Two of these tie the top of a painting machine's right side together, side by side, and carry a gantry slide and the control head. Distances run back from the machine's front face.

- At the front it meets the top of a 90 mm square post and forms a closed corner with it.
- It ends at 2,078 mm, against a cover plate.
- Cross members 90 mm square join the pair at 45, 1,085 and 2,033 mm. The outer one also rests on a post at 1,085 mm, and a 4 mm gusset is welded under it for 630 mm behind that post. Nothing else may stand below them further back. The slide stands on the inner one, 260 mm from the outer.
- The slide brings 210 N down at 1,930 mm. Sag there: under 1 mm.
- The control head is held by M4 screws from above, on the centre line at 30 and 65 mm. The inside can't be reached afterwards.
- Paint mist. 240 a year, all alike.

This is a beam with an overhang: supports at 45 and 1,085 mm, load 845 mm beyond the second. A 90 x 90 x 2 mm tube has a second moment of 889,000 mm⁴. It sags 210 x 845² x 1,885 / (3 x 210,000 x 889,000) = 0.5 mm by itself on rigid supports. But the slide's rail has no post of its own at 1,085 mm: the cross member takes its 210 x 1,885 / 1,040 = 381 N to the other rail's post, 260 mm to the side. That post is 1,090 mm of the same tube. Even if only its foot held it, its top would tilt by 381 x 260 x 1,090 / (210,000 x 889,000) = 0.0006 rad, which lowers the support by 0.15 mm and the load by 0.3 mm. That makes 0.8 mm in all, still under 1 mm. The stress at the support is 177 N m / 19,800 mm³ = 9 MPa, so stiffness decides and plain S235 will do.

The tube matches post and cross members, so all faces are flush. The front end is sawn at 45° to meet a post cut the same way, which leaves no open tube end for paint to enter. The rear end is square.

Nobody can hold a nut inside, so the two screw points are 6.1 mm holes for M4 blind rivet nuts. They are countersunk, so that the control head sits flat. The rail is welded in and powder coated with the frame.

The model, in build123d:

```python
"""Head rail. A top rail with two holes for the control head."""

from build123d import *

UP = (0, 0, 1)
DOWN = (0, 0, -1)
RIGHT = (1, 0, 0)
BACK = (0, 1, 0)
SIDES = (-1, 1)
RIVET_HOLE = 6.1
TUBE = 90
TUBE_WALL = 2
TUBE_R = 4
REACH = 2080
END_T = 2
HEAD_FEET = [(s * 130, y) for s in SIDES for y in (30, 65)]


def at(point=(0, 0, 0), axis=UP, x=None):
    """A place whose z points along axis."""
    return Plane(point, x or (BACK if axis[0] else RIGHT), axis).location


def span(size, middle=0):
    return middle - size / 2, middle + size / 2


def rivet_holes(points, way, depth):
    """For countersunk rivet nuts."""
    with Locations(*[at(p, way) for p in points]):
        add(lathe_form([(0, 0), (RIVET_HOLE + 1, 0), (RIVET_HOLE, 0.5), (RIVET_HOLE, depth), (0, depth)]), mode=Mode.SUBTRACT)


def outline(corners):
    """A polygon; a third number rounds that corner."""
    with BuildSketch() as sketch:
        Polygon(*[c[:2] for c in corners], align=None)
        for x, y, radius in (c for c in corners if len(c) == 3):
            fillet(sketch.vertices().sort_by_distance((x, y, 0))[0], radius)
    return sketch.sketch


def plate(x, y, radius=0):
    return outline([(a, b, radius)[:3 if radius else 2] for a, b in ((x[0], y[0]), (x[1], y[0]), (x[1], y[1]), (x[0], y[1]))])


def along_y(section, y, mode=Mode.ADD):
    """Extrudes a section drawn in x, z."""
    extrude(Plane.XZ.offset(-y[0]) * section, y[1] - y[0], dir=BACK, mode=mode)


def lathe_form(profile):
    """A solid of revolution about z, from (diameter, z) corners."""
    return Solid.revolve(Face(Wire.make_polygon([(d / 2, 0, z) for d, z in profile])), 360, Axis.Z)


def tube_section(w, h):
    return plate(span(w), span(h), TUBE_R) - plate(span(w - 2 * TUBE_WALL), span(h - 2 * TUBE_WALL), TUBE_R - TUBE_WALL)


def make_top_rail():
    """Along y, mitred at the front."""
    with BuildPart() as part:
        along_y(tube_section(TUBE, TUBE), (0, REACH - END_T))
        split(bisect_by=Plane((0, TUBE / 2, 0), z_dir=(0, 1, 1)), keep=Keep.TOP)
    return part.part


with BuildPart() as part:
    add(make_top_rail())
    rivet_holes([(0, y, TUBE / 2) for x, y in HEAD_FEET if x > 0], DOWN, TUBE_WALL)

result = part.part
```
